The squeegee of a scrubber-dryer is a curved suction chamber. This piece is its roof and carries all its fittings. x is from the centreline, y rearward from the arm's swing axis.

- Front wall, blade and strap: arc about (0, −111), radii 445.5 to 454 mm; the wall spans 40 degrees each side.
- Rear wall, blade and strap: arc about (0, 10), radii 373 to 381.5 mm; the wall spans 57 degrees each side. The roof covers both sets.
- Suction pipe, 38 mm outside, at (0, 363).
- Hand clamps with M6 studs to the arm at (±80, 354).
- Wheels on M8 stems at (±200, 372).
- Guard rollers, 72 mm, at (±310, 170) on 16 mm bosses, their middles 27 mm above the roof's mid-plane.
- A roller may take a 600 N knock from ahead. The roof may not reach past the rollers.
- Dirty water, always. 300 a year.

One flat plate can place every fitting, so I laser-cut the roof from 4 mm stainless 304. The walls, pipe and roller bosses are welded to it, and the whole is powder coated.

Its edges are the two given arcs, 445.5 mm in front and 381.5 mm behind, so it ends flush with both straps. That makes a crescent 57 mm deep in the middle. Rounded ears 45 mm wide reach forward to the guard rollers, and 32 mm wide pads widen the plate under the wheel stems, which pass 8.4 mm holes. The clamps get 8.7 mm holes for pressed-in M6 nuts, and the suction opening is 34 mm.

The knock sets the width of the ears. 600 N, 27 mm above the plate, bends an ear with 16 N·m. An ear 30 mm wide has only 80 mm³ against that: about 200 MPa, right at yield, with no margin for the knock that a roller must take. At 45 mm, 120 mm³ brings the stress down to 135 MPa, a third below yield, and the ears still end inside the rollers. Their rear ends are slanted, so that the full width runs into the crescent and nothing stands out past the rear strap.

The model, in build123d:

```python
"""Bar top."""

from functools import cache
from math import cos, radians, sin, tan
from build123d import *

SIDES = (1, -1)  # +x is the robot's left
CUT = Mode.SUBTRACT
CLINCH = {4: (5.4, 7.9, 2), 5: (6.4, 8.7, 2), 6: (8.7, 11, 4)}  # hole, body and height of self-clinching nuts
RUBBER = 3
FRONT_ARC, REAR_ARC = (-111, 450), (10, 377)  # centre in y, and radius of the face that the blade lies on
REAR_SPAN = 57
BAR_T = 4
STRAP_T = 1.5
ROLLER_AT = (310, 170)
TRAIL_AT = (200, 372)
KNOB_AT = (80, 354)
SPIGOT_Y = 363


def outline(*corners):
    """A flat face through corners (u, v) or (u, v, radius)."""
    points, edges, ends = [Vector(c[0], c[1]) for c in corners], [], []
    for k, corner in enumerate(corners):
        p = points[k]
        a, b = (points[k - 1] - p).normalized(), (points[(k + 1) % len(points)] - p).normalized()
        if len(corner) > 2 and corner[2]:
            half, r = radians(a.get_angle(b)) / 2, corner[2]
            ends.append((p + a * (r / tan(half)), p + (a + b).normalized() * (r / sin(half) - r), p + b * (r / tan(half))))
        else:
            ends.append((p,))
    for k, end in enumerate(ends):
        if (ends[k - 1][-1] - end[0]).length > 1e-6:
            edges.append(Edge.make_line(ends[k - 1][-1], end[0]))
        if len(end) == 3:
            edges.append(Edge.make_three_point_arc(*end))
    return upward(Face(Wire(edges)))


def upward(face):
    return face if face.normal_at().Z > 0 else -face


def window(u0, v0, u1, v1, r=0):
    return outline((u0, v0, r), (u1, v0, r), (u1, v1, r), (u0, v1, r))


def pad(w, h, r=0, at=(0, 0)):
    return window(at[0] - w / 2, at[1] - h / 2, at[0] + w / 2, at[1] + h / 2, r)


def disc(d, at=(0, 0)):
    return Face(Wire.make_circle(d / 2, Plane((at[0], at[1], 0))))


def discs(d, places):
    return [disc(d, at) for at in places]


def both(*places):
    return [(s * u, v) for u, v in places for s in SIDES]


def plate(flat, thickness):
    with BuildPart() as part:
        extrude(flat, amount=thickness)
    return part.part


def sector(centre, inner, outer, half):
    """Part of a ring about (0, centre), reaching this angle to each side of +y."""
    ends = [[(r * sin(radians(a)), centre + r * cos(radians(a))) for a in (-half, 0, half)] for r in (inner, outer)]
    return upward(Face(Wire([Edge.make_three_point_arc(*ends[0]), Edge.make_line(ends[0][2], ends[1][2]), Edge.make_three_point_arc(*ends[1][::-1]), Edge.make_line(ends[1][0], ends[0][0])])))


def bar_top_flat():
    cover = RUBBER + STRAP_T
    with BuildSketch() as top:
        add(sector(REAR_ARC[0], 250, REAR_ARC[1] + cover, REAR_SPAN + 3))
        add(disc(2 * (FRONT_ARC[1] - cover), (0, FRONT_ARC[0])), mode=CUT)
        for s in SIDES:
            ear = outline(*[(s * 22.5, -15, 14), (s * 22.5, 30), (-s * 22.5, 85), (-s * 22.5, -15, 14)][::s])  # its slanted end lies within the crescent
            add([Pos(s * ROLLER_AT[0], ROLLER_AT[1]) * Rot(0, 0, s * 12) * ear, pad(32, 74, 15, (s * TRAIL_AT[0], TRAIL_AT[1] - 21))])
        add([disc(34, (0, SPIGOT_Y)), *discs(CLINCH[6][0], both(KNOB_AT)), *discs(8.4, both(TRAIL_AT))], mode=CUT)
    return upward(top.sketch.face())


@cache
def make_bar_top():
    return plate(bar_top_flat(), BAR_T)


result = make_bar_top()
```
